Behind each windscreen of a small shuttle, a light frame holds up the ends of two lengthwise roof members. Distances are from the vehicle's middle, heights from the road. The roof members, 25 mm square, end 1,091 along at a height of 1,952, 50 to one side of the centreline and 180 to the other. The frame stands on two feet, 325 either side, 1,545 along and 946 high, each with a window of 25.2 × 28.4 mm for its end. Ceiling sheet, wiring and roof members load it with at most 150 N. Seen from ahead, it must not cross the windscreen, whose half width is 303 at a height of 978, 301 at 1,400 and 260 at 1,868. Forty are needed a year.

On the tube's centreline, head and feet lie 440 mm apart lengthwise and 1,006 in height, so the bow is a flat piece that leans by 23.6°. Bending it in one plane and tilting it at welding is simpler than bending it in two.

Square tube of S235, 25 × 25 × 1.5, matches the roof members that butt against its top. The top bar lies tilted by 23.6°, which puts its rounded corners outermost, 15.5 mm from its centreline; its second moment of area is 12,170 mm⁴. With 150 N in the middle of a 580 mm span it bears 150 × 580 / 4 × 15.5 / 12,170 = 28 MPa.

The legs start at 325 and run straight for 250 mm, then draw in to 290 at the head. Their inner faces stay outside the glass: about 302 against 301 at a height of 1,400, and 281 against 260 at 1,868. All four bends have a radius of 80. The ends belong in the feet's windows, and a 6 mm hole in the underside of the top bar vents the tube. If the ends were square to the leaning tube, only half of each would enter its window, and the edge toward the windscreen would stay 5 mm above the foot, too far to weld. So they are sawn level, 23.6° from square, and reach 1 mm past the foot's top on the centreline, so that the weld can run all round. The window has room for 1.4 mm before the leaning tube touches its edge.

The model, in CadQuery:

```python
"""End bow, drawn upright in the plane XZ. The origin lies midway between the feet, level with their tops; z runs up the bow, which in the vehicle leans by 23.6 degrees toward the middle, to which y points."""

import math
import cadquery as cq

SHEET = 3
DECK_Z = 935
BOW = (25, 25, 1.5, 3)
FOOT = 8
CEILING_Z = 1940
BOW_FOOT, BOW_HEAD, BOW_BEND = (325, 1545, DECK_Z + SHEET + FOOT), (290, 1105, CEILING_Z + BOW[1] / 2), 80

RUN_Y, RUN_Z = BOW_FOOT[1] - BOW_HEAD[1], BOW_HEAD[2] - BOW_FOOT[2]
LENGTH = math.hypot(RUN_Y, RUN_Z)
BOW_REACH = 1  # of the level ends into the feet's windows, along the centreline
KNEE_Z = 250

# Where the bends begin and end, on the half at +x
lean = math.atan2(BOW_FOOT[0] - BOW_HEAD[0], LENGTH - KNEE_Z)
knee = BOW_BEND * math.tan(lean / 2)
shoulder = BOW_BEND * math.tan((math.pi / 2 - lean) / 2)
x0, z0 = BOW_FOOT[0], -BOW[1] / 2  # overlong at the feet, for the level cut
x1, z1 = BOW_FOOT[0], KNEE_Z - knee
x2, z2 = BOW_FOOT[0] - knee * math.sin(lean), KNEE_Z + knee * math.cos(lean)
x3, z3 = BOW_HEAD[0] + shoulder * math.sin(lean), LENGTH - shoulder * math.cos(lean)
x4, z4 = BOW_HEAD[0] - shoulder, LENGTH

path = (
    cq.Workplane("XZ")
    .moveTo(x0, z0)
    .lineTo(x1, z1)
    .tangentArcPoint((x2, z2), relative=False)
    .lineTo(x3, z3)
    .tangentArcPoint((x4, z4), relative=False)
    .lineTo(-x4, z4)
    .tangentArcPoint((-x3, z3), relative=False)
    .lineTo(-x2, z2)
    .tangentArcPoint((-x1, z1), relative=False)
    .lineTo(-x0, z0)
    .wire()
)


def bent(wide, high, corner):
    """Rounded bar bent in the plane XZ."""
    section = cq.Sketch().rect(wide, high).vertices().fillet(corner).reset()
    return cq.Workplane("XY", origin=(x0, 0, z0)).placeSketch(section).sweep(path)


wide, high, wall, corner = BOW
bow = bent(wide, high, corner).cut(bent(wide - 2 * wall, high - 2 * wall, corner - wall))

bore = cq.Workplane("XY", origin=(0, 0, LENGTH - BOW[1] / 2)).circle(6 / 2).extrude(3)
bow = bow.cut(bore)

# Both ends are sawn level as the bow stands in the vehicle
slope = RUN_Y / RUN_Z
waste = (
    cq.Workplane("YZ")
    .polyline([(-20, -40), (20, -40), (20, -BOW_REACH + 20 * slope), (-20, -BOW_REACH - 20 * slope)])
    .close()
    .extrude(400, both=True)
)
bow = bow.cut(waste)

result = bow
```
